At a robot wrist's bending joint, one turning part must carry the wrist's head, take its drive from a bevel gear and leave room for a 73 mm tube spinning inside. Heights count along the joint's axis from the wrist's centre: the gear's 110 mm hub is pressed on from 66 to 78 mm and needs a 6 mm dowel at 49 mm radius; a 110 x 126 x 8 bearing sits from 82 to 90, behind which the housing is open to 120 mm. The head has a 110 mm bore from 90 to 104 and six M5 screws at 49 mm radius, and two 70 x 86 x 8 bearings for the inner tube lie at 66 to 74 and 96 to 104. Peak torque is 80 N m, reversing, at up to 540 degrees a second, and 150 are made a year.

Everything sits on a ring between 86 and 110 mm in diameter, so the wall at the bearing seats is only 12 mm, and it must also hold threads and a dowel. I turn it from quenched and tempered 42CrMo4 tube.

A 117 mm collar from 78 to 82 separates gear and main bearing and still passes the 120 mm opening. The sleeve ends at 103.9 mm, 0.1 short of the head's floor. The six screws therefore pull the head against the bearing's inner ring and clamp it on the collar.

Between the inner bearings the bore narrows to 80 mm, leaving shoulders for both and 3.5 mm round the spinning tube. The far seat is cut 0.3 deeper than its bearing needs, so the bearing is not forced endwise.

At 80 N m the dowel alone would carry 80/0.049 = 1.6 kN, or 58 MPa in shear.

The part in OpenSCAD (millimetres):

```openscad
// Bend sleeve.

$fn = 96;
eps = 0.01;

PITCH = 0.8;  // M5
TAP_DRILL = 4.2;
DRILL_POINT = tan(31);
LEAD_IN = 0.5;
LARGE_SLIP = 0.16;
SNUG = 0.01;  // under a small ball bearing, and on either ring of a slim one, which a tighter seat would bind
WRIST_OFFSET = 170;  // from the wrist's centre to the tool's axis
OUTER_RING = [110, 126, 8];
INNER_RING = [70, 86, 8];
SEAT_END = 82;
HUB_END = 66;
LARGE_HUB_END = 78;
LARGE_BEVEL = 38;
LARGE_BEVEL_5 = 180 / LARGE_BEVEL - 90;
BEVEL_DOWEL_R = 49;
SLEEVE_SPOTS_R = 49;
SLEEVE_END = WRIST_OFFSET - HUB_END;
BEARING_END = SEAT_END + OUTER_RING[2];

OUTER_SEAT = OUTER_RING[0] + SNUG;
INNER_BORE = INNER_RING[1] - SNUG;
INNER_END = HUB_END + INNER_RING[2];
FAR_BEARING = SLEEVE_END - INNER_RING[2];
// short of the head, so that its screws clamp the main bearing against the collar
SLEEVE_TOP = SLEEVE_END - 0.1;
FAR_FLOOR = FAR_BEARING - 0.3;

module sleeve() {
    seat = OUTER_SEAT / 2;
    collar = (OUTER_RING[0] + 7) / 2;
    slip = (OUTER_RING[0] - LARGE_SLIP) / 2;
    bore = INNER_BORE / 2;
    waist = 80 / 2;
    c = LEAD_IN;

    rotate_extrude($fn = 360)
        polygon([
            // outside, going up
            [seat - c, HUB_END], [seat, HUB_END + c],
            [seat, LARGE_HUB_END],
            [collar - c, LARGE_HUB_END], [collar, LARGE_HUB_END + c],
            [collar, SEAT_END - c], [collar - c, SEAT_END],
            [seat, SEAT_END],
            [seat, BEARING_END],
            [slip, BEARING_END],
            [slip, SLEEVE_TOP - c], [slip - c, SLEEVE_TOP],
            // bore, going down
            [bore + c, SLEEVE_TOP], [bore, SLEEVE_TOP - c],
            [bore, FAR_FLOOR],
            [waist + c, FAR_FLOOR], [waist, FAR_FLOOR - c],
            [waist, INNER_END + c], [waist + c, INNER_END],
            [bore, INNER_END],
            [bore, HUB_END + c], [bore + c, HUB_END]
        ]);
}

// A drilled hole with its mouth at the origin, going down.
module drilled(d, depth) {
    r = d / 2;
    rotate_extrude()
        polygon([[0, -depth - r * DRILL_POINT], [r, -depth], [r, eps], [0, eps]]);
}

module tapped(d, depth) {
    drilled(TAP_DRILL, depth + 3 * PITCH);
    translate([0, 0, -depth])
        cylinder(d = d, h = depth + eps);
}

module bevel_dowel(angle) {
    rotate([0, 0, angle])
        translate([BEVEL_DOWEL_R, 0, HUB_END])
            mirror([0, 0, 1])
                drilled(6, 6 + 2);
}

difference() {
    sleeve();
    for (k = [0:5])
        rotate([0, 0, 60 * k])
            translate([SLEEVE_SPOTS_R, 0, SLEEVE_TOP])
                tapped(5, 10);
    bevel_dowel(LARGE_BEVEL_5);
}
```
